A thin optical disc, 0.6 mm thick and 37 mm across, is held on a 28 mm hub flange by four M2 × 4 screws and spins at 3,030 rpm. Screw heads directly on the disc would dent and warp it, so a part is needed between them that spreads their pressure. From the axis: the hub's centring spigot is 18.94 mm in diameter and rises 2 mm above the flange; the screws stand on a 23.6 mm circle at 45°, 135°, 225° and 315°, with 3.8 mm heads and 3 mm of thread in the flange; the disc's read head begins at 14.6 mm radius. 12,000 a year.

The part is a flat ring, stamped from 5052-H32 aluminium sheet. It presses the disc over the whole width of the hub's flange instead of under four small heads.

At 1 mm it is thicker than the disc, and the stack of 1.6 mm still sits on the 2 mm spigot. The 4 mm screws keep 2.4 mm of thread in the flange.

The bore is 19.2 mm, which drops over the spigot without forcing. The outside is 28.2 mm, so it covers the flange's edge and stays 0.5 mm clear of the read head.

The screws pass through four slots 2.4 mm wide that open into the bore. Closed round holes would leave a web of only 1 mm between each hole and the bore, as narrow as the sheet is thick. Open slots do away with that web, and the heads still bear on both sides and at the outer end of each slot.

CAD program (CadQuery, mm):

```python
"""Small encoder shim."""

import cadquery as cq

CLEAR = {2: 2.4, 3: 3.4, 4: 4.5, 6: 6.6, 8: 8.5}
SHIM_T = 1


class Joint:
    """A joint module. Its axis is z, with the lid above and the output below; the side port looks along x."""

    def __init__(j):
        j.disc_pcd = j.hub_d + 4.6
        j.hub_flange_d = j.hub_d + 9


class SmallJoint(Joint):
    hub_d = 19


SMALL = SmallJoint()


def clamped_ring(j, bore, outer, thickness):
    """A ring on the encoder hub, notched for its four screws."""
    notches = (
        cq.Workplane("XY")
        .polarArray(j.disc_pcd / 2 - 2, 45, 360, 4)
        .slot2D(4 + CLEAR[2], CLEAR[2])
        .extrude(thickness)
    )
    return cq.Workplane("XY").circle(outer / 2).circle(bore / 2).extrude(thickness).cut(notches)


j = SMALL

result = clamped_ring(j, j.hub_d + 0.2, j.hub_flange_d + 0.2, SHIM_T)
```
